Walls, curtains and fingers that come from the side should meet this piece before they meet a toy quadcopter's blades.

- Propellers: radius 65.5 about (±78, ±78) from the centre. Their tips run at about z = 46 to 49 above the floor, and no part of a blade comes below z = 43.5 (mm).
- It mounts on four round spigots on those axes: 8.0 across at z = 31.5, tapering 0.6 degrees a side to z = 37.4, each with a shoulder at its foot. A lip at z = 37.5 holds down whatever sits there.
- A motor 8.5 across stands 9.93 inboard of each spigot. Its holder, up to 10.6 across beside the spigot, is open toward it over a width of 4.
- Outer limit 340 x 340.
- It must survive light bumps and being bent aside, and every gram costs flight time.
- 100,000 a year.

Weight decides the shape and toughness the material: nylon (PA6), moulded in one shot, since it bends far before it breaks.

One ring with four lobes surrounds all the rotors. It is 2.4 × 2.4 mm in section, and weighs 1,208 mm × 5.45 mm² × 1.13 mg/mm³ = 7.4 g. Its inner edge passes 21 mm outside the blade tips, at their height, and the whole measures 335 mm square, which leaves room within the 340 for nylon's swelling in moist air, about 2 mm.

Two struts of 3.8 × 2 mm leave each collar nearly level, at least 8 mm below the blades, then turn up into the ring, where they widen. The collars have 8.1 mm bores with the spigots' taper. They are 10.4 mm across, which leaves 9.93 − 4.25 − 5.2 = 0.5 mm to the motor, and about 0.2 mm to the edges of its holder's opening.

Bumps set the gap and the sections. A lighter guard, with lobes of 76 mm radius, a ring of 1.8 × 2.4 mm and struts of 2.8 × 2, would pass only 6 mm outside the tips, and I estimate that 1 N at a lobe would bring its ring to the blades. That is no more than the weight of the 100 g aircraft, and over 6 mm it takes up ½ × 1 × 6 = 3 mJ, a bump at 0.25 m/s. Such a guard would fail at light bumps and pressing fingers.

So the lobes' radius is 91 mm. Against the lighter guard, the wider sections make this one about 2.3 times stiffer and the longer spans 1.7 times softer, so closing the gap should take 1/6 × 2.3/1.7 × 21 = 4.7 N and 50 mJ, a bump at 1 m/s. This costs about 5 g. A finger that presses harder than that still brings the ring to the blades. The 4.7 N rests on my estimate, and is to be tested.

The model, in FreeCAD:

```python
"""Guard."""

import math
import FreeCAD as App
import Part
from FreeCAD import Vector

ROTOR_XY = 78  # the rotors stand on a square of 156
DRAFT, LEAST_DRAFT = 1.0, 0.6
LEAD_IN = 0.3
COLLAR_PLAY = 0.1
TUBE_TOP = 37.4
COLLAR_Z = 31.5
SPIGOT_D = 8
LOBE_XY, LOBE_R, WAIST_R = 75.5, 91, 52  # the ring passes 21 outside the blades' tips, as room to give in a bump
RING_Z, RING_W, RING_H, RING_EDGE_R = 47.5, 2.4, 2.4, 0.6
STRUT_W, STRUT_T, STRUT_SKEW = 3.8, 2, 6  # each strut is turned so many degrees toward the waist
STRUT_ROOT_Z, STRUT_KNEE_Z, STRUT_KNEE_R, STRUT_LEAN = 33.5, 34.5, 7, 8
GUSSET_W, GUSSET_H = 6, 4
COLLAR_D = 10.4  # it slips over the pod's spigot, and lies between the tube's shoulder and the cap's lip


def tan(degrees):
    return math.tan(math.radians(degrees))


def turned(degrees):
    return App.Rotation(Vector(0, 0, 1), degrees)


def plane(origin, x_dir, z_dir):
    """The placement that takes the XY plane to the given one."""
    return App.Placement(origin, App.Rotation(x_dir, z_dir.cross(x_dir), z_dir, "ZXY"))


def both_sides(half):
    """A closed outline from its right half, which is listed anticlockwise."""
    return [*half, *[(-x, y) for x, y in reversed(half)], half[0]]


def rounded_rectangle(w, h, r):
    x, y = w / 2 - r, h / 2 - r
    arcs = []
    for i, (cx, cy) in enumerate([(x, y), (-x, y), (-x, -y), (x, -y)]):
        circle = Part.Circle(Vector(cx, cy, 0), Vector(0, 0, 1), r)
        arcs.append(Part.Arc(circle, i * math.pi / 2, (i + 1) * math.pi / 2))
    edges = []
    for arc, following in zip(arcs, arcs[1:] + arcs[:1]):
        edges += [arc.toShape(), Part.LineSegment(arc.EndPoint, following.StartPoint).toShape()]
    return Part.Wire(edges)


def post(d, z0, z1, draft=DRAFT):
    """A round boss or pin, d across at z0, that tapers toward z1."""
    way = 1 if z1 > z0 else -1
    return Part.makeCone(d / 2, d / 2 - abs(z1 - z0) * tan(draft), abs(z1 - z0), Vector(0, 0, z0), Vector(0, 0, way))


def ring_plan(outward):
    """The area inside the guard's centre line, grown outward: four lobes and four waists."""
    waist = LOBE_XY + math.sqrt((LOBE_R + WAIST_R) ** 2 - LOBE_XY ** 2)
    lobe = Vector(LOBE_XY, LOBE_XY, 0)
    touch = lobe + (Vector(waist, 0, 0) - lobe).normalize() * (LOBE_R + outward)
    arcs = [
        [Vector(touch.x, -touch.y, 0), Vector(waist - WAIST_R + outward, 0, 0), touch],
        [touch, lobe + Vector(1, 1, 0).normalize() * (LOBE_R + outward), Vector(touch.y, touch.x, 0)],
    ]
    edges = []
    for turn in range(0, 360, 90):
        for arc in arcs:
            edges.append(Part.Arc(*[turned(turn).multVec(point) for point in arc]).toShape())
    return Part.Face(Part.Wire(edges))


def strut_reach():
    """From a rotor's axis along a strut to the ring's inner edge, where the mould parts."""
    off, way = Vector(1, 1, 0) * (ROTOR_XY - LOBE_XY), turned(-STRUT_SKEW).multVec(Vector(1, 0, 0))
    return math.sqrt((LOBE_R - RING_W / 2) ** 2 - off.cross(way).z ** 2) - off.dot(way)


def strut_corners():
    """Root, knee and top of a strut that points along x."""
    reach = strut_reach()
    return [
        Vector(SPIGOT_D / 2, 0, STRUT_ROOT_Z),
        Vector(reach - (RING_Z - STRUT_KNEE_Z) * tan(STRUT_LEAN), 0, STRUT_KNEE_Z),
        Vector(reach, 0, RING_Z),
    ]


def strut_places():
    return [
        App.Placement(Vector(), turned(turn)) * App.Placement(Vector(ROTOR_XY, ROTOR_XY, 0), turned(way))
        for turn in range(0, 360, 90)
        for way in (-STRUT_SKEW, 90 + STRUT_SKEW)
    ]


def strut_path(root, knee, top):
    """The line from root to top, rounded at the knee."""
    back, on = (root - knee).normalize(), (top - knee).normalize()
    half_angle = back.getAngle(on) / 2
    start = knee + back * (STRUT_KNEE_R / math.tan(half_angle))
    end = knee + on * (STRUT_KNEE_R / math.tan(half_angle))
    middle = knee + (back + on).normalize() * (STRUT_KNEE_R / math.sin(half_angle) - STRUT_KNEE_R)
    return Part.Wire([
        Part.LineSegment(root, start).toShape(),
        Part.Arc(start, middle, end).toShape(),
        Part.LineSegment(end, top).toShape(),
    ])


def guard_strut():
    root, knee, top = strut_corners()
    profile = rounded_rectangle(STRUT_W, STRUT_T, STRUT_T / 2 - 0.15)
    profile = profile.transformed(plane(root, Vector(0, 1, 0), knee - root).toMatrix())
    strut = strut_path(root, knee, top).makePipeShell([profile], True, False)
    # its outer half flares into the ring
    outline = both_sides([(STRUT_W / 2 - 0.6, -GUSSET_H), (GUSSET_W / 2, -RING_H / 3), (GUSSET_W / 2, 0)])
    gusset = Part.Face(Part.makePolygon([Vector(x, y, 0) for x, y in outline]))
    gusset = gusset.extrude(Vector(0, 0, RING_W - RING_EDGE_R))
    place = plane(top, Vector(0, 1, 0), (top - knee).cross(Vector(0, -1, 0)))
    return strut.fuse(gusset.transformed(place.toMatrix())).removeSplitter()


ring = ring_plan(RING_W / 2).extrude(Vector(0, 0, RING_H))
ring = ring.cut(ring_plan(-RING_W / 2).extrude(Vector(0, 0, RING_H)))
ring.translate(Vector(0, 0, RING_Z - RING_H / 2))
ring = ring.makeFillet(RING_EDGE_R, [e for e in ring.Edges if abs(e.CenterOfMass.z - RING_Z) > RING_H / 4])

strut = guard_strut()
struts = [strut.transformed(place.toMatrix()) for place in strut_places()]

# collars for the pods' spigots
collars, bores = [], []
for x in (-ROTOR_XY, ROTOR_XY):
    for y in (-ROTOR_XY, ROTOR_XY):
        rotor = Vector(x, y, 0)
        collars.append(post(COLLAR_D, STRUT_ROOT_Z, TUBE_TOP).translated(rotor))
        collars.append(post(COLLAR_D, STRUT_ROOT_Z, COLLAR_Z).translated(rotor))
        bores.append(post(SPIGOT_D + COLLAR_PLAY, COLLAR_Z, TUBE_TOP, LEAST_DRAFT).translated(rotor))
        bores.append(post(SPIGOT_D + 2 * COLLAR_PLAY, COLLAR_Z, COLLAR_Z + LEAD_IN, 20).translated(rotor))

guard = ring.multiFuse(struts + collars).removeSplitter()
for bore in bores:
    guard = guard.cut(bore)

result = guard.removeSplitter()
Part.show(result)
```
